- End wall of a dry motor housing, through which a magnetic coupling turns a wheel in the sea: 0.45 N m continuous, 1.1 peak.
- Sea at 600 bar on the front, air behind; proof test at 750 bar.
- Datum: the front face; distances run into the housing.
- Wet rotor: 27 mm across, reaching to 41.6.
- Dry ring magnet: bore 34 mm, from 21 to 41; its carrier's floor is at 52.
- Housing: 83 mm outside, 68 bore, end face at 5, four M3 threads on a 75 mm circle.
- Bearing carrier in front: 27.9 mm pilot, three M4 screws on a 48 mm circle.
- Motor pillars behind: three M3 on a 56 mm circle, from a face at 18.
- 20 a year.

The wall between the magnets must be thin, non-magnetic and strong. The cup is 28 mm inside and 32 outside, which leaves 0.5 mm to the wet rotor and 1 mm to the dry magnet. Its 2 mm wall bears √3 x 60 x 16²/(16² − 14²) = 443 MPa. Pure titanium would yield, so I turn it from certified grade 5, at 830 MPa. Its high electrical resistance also keeps eddy losses low.

The cup stands on a plate 18 mm thick. The root is the worst place, at an estimated 590 MPa, and has a 3 mm radius that ends just where the dry magnet begins. The cup's end is 6 mm thick, with a 2.5 mm radius inside.

A 67.92 mm spigot carries one groove, 4.8 mm wide, for an O-ring and its back-up ring. All tapped holes are blind.

The model, in FreeCAD:

```python
"""Barrier. Its front face, the brief's datum, lies at z = 24, and +z runs into the housing."""

import math
import FreeCAD as App
import Part
from FreeCAD import Vector

CARRIER_BACK = 24
CARRIER_SCREW_R = 24
CAN_D = 83
CAN_BORE = 68
CAN_FRONT = 29
CAN_SCREW_R = 37.5
SPIGOT_END, CUP_BORE, CUP_D, CUP_FLOOR, CUP_END = 42, 28, 32, 68, 74  # the coupling's barrier
CUP_ROOT_R, CUP_CORNER_R = 3, 2.5
PILLAR_R = 28
GROOVE_W = 3.4
GROOVE_DEPTH = 2
CAN_SEAL_X = (33.5, 132.5)
BACKUP_T, DRY_SIDES = 1.4, (1, -1)  # a back-up ring on the dry side of each O-ring keeps it out of the spigot's gap
CAN_GROOVE_W = GROOVE_W + BACKUP_T
CAN_GROOVE_X = [x + s * BACKUP_T / 2 for x, s in zip(CAN_SEAL_X, DRY_SIDES)]
PITCH = {3: 0.5, 4: 0.7, 5: 0.8, 6: 1, 8: 1.25, 10: 1.5}
CLEAR = {3: 3.4, 4: 4.5, 5: 5.5, 6: 6.6, 8: 9, 10: 11}
CORE = {3: 2.5, 4: 3.3, 5: 4.2, 6: 5, 8: 6.8, 10: 8.5}
Z = Vector(0, 0, 1)


def clear(at, along, m, depth):
    """A countersunk clearance hole for a screw of size m."""
    d, sink = CLEAR[m], 2.3 * m
    return [rod(at, along, d, -0.5, depth + 0.5),
            Part.makeCone(sink / 2, d / 2, (sink - d) / 2, at, along)]


def tapped(at, along, m, thread):
    """A blind tapped hole of size m: its thread and its core."""
    return [rod(at, along, m, -0.5, thread),
            rod(at, along, CORE[m], -0.5, thread + 2.5 * PITCH[m])]


def drill(part, holes):
    """Cuts the holes in the part."""
    for hole in holes:
        for tool in hole:
            part = part.cut(tool)
    return part


def rod(at, along, d, z0, z1):
    """A cylinder along the hole's direction, from z0 to z1 as measured from its mouth."""
    return Part.makeCylinder(d / 2, z1 - z0, at + along * z0, along)


def half_section(*corners):
    """The section of a round piece about z: corners (diameter, z), with a third figure for a chamfer (+) or a radius (-).

    The corners that are chamfered or rounded are square."""
    points = [Vector(c[0] / 2, 0, c[1]) for c in corners]
    edges = []
    first = last = None
    for i, c in enumerate(corners):
        p = a = b = points[i]
        if len(c) > 2:
            size = abs(c[2])
            before = points[i - 1] - p
            after = points[(i + 1) % len(points)] - p
            a = p + before * (size / before.Length)
            b = p + after * (size / after.Length)
        if last is None:
            first = a
        else:
            edges.append(Part.makeLine(last, a))
        if len(c) > 2:
            if c[2] > 0:
                edges.append(Part.makeLine(a, b))
            else:
                centre = a + b - p
                middle = centre + (p - centre) * math.sqrt(0.5)
                edges.append(Part.Arc(a, middle, b).toShape())
        last = b
    edges.append(Part.makeLine(last, first))
    return Part.Face(Part.Wire(edges))


def gland(d, z, width=GROOVE_W, depth=GROOVE_DEPTH):
    """The corners of an O-ring groove in a spigot of diameter d, in rising z."""
    return [(d, z - width / 2), (d - 2 * depth, z - width / 2), (d - 2 * depth, z + width / 2), (d, z + width / 2)]


def polar(r, angle, z=0):
    return Vector(r * math.cos(math.radians(angle)), r * math.sin(math.radians(angle)), z)


def circle_of(r, count, z=0, first=0):
    return [polar(r, first + 360 * k / count, z) for k in range(count)]


def barrier_screw_holes():
    return [clear(p, Z, 3, CAN_FRONT - CARRIER_BACK) for p in circle_of(CAN_SCREW_R, 4, CARRIER_BACK, 45)]


def barrier_wet_holes():
    return barrier_screw_holes() + [tapped(p, Z, 4, 8.2) for p in circle_of(CARRIER_SCREW_R, 3, CARRIER_BACK, 60)]


def barrier_dry_holes():
    return [tapped(p, Z * -1, 3, 7) for p in circle_of(PILLAR_R, 3, SPIGOT_END)]


spigot = CAN_BORE - 0.08
barrier = half_section(
    (CUP_BORE, CARRIER_BACK, 0.5), (CAN_D, CARRIER_BACK), (CAN_D, CAN_FRONT), (spigot, CAN_FRONT), *gland(spigot, CAN_GROOVE_X[0], CAN_GROOVE_W), (spigot, SPIGOT_END, 0.8),
    (CUP_D, SPIGOT_END, -CUP_ROOT_R), (CUP_D, CUP_END, 1), (0, CUP_END), (0, CUP_FLOOR), (CUP_BORE, CUP_FLOOR, -CUP_CORNER_R)).revolve(Vector(0, 0, 0), Z, 360)
barrier = drill(barrier, barrier_wet_holes() + barrier_dry_holes())

result = barrier
Part.show(result)
```
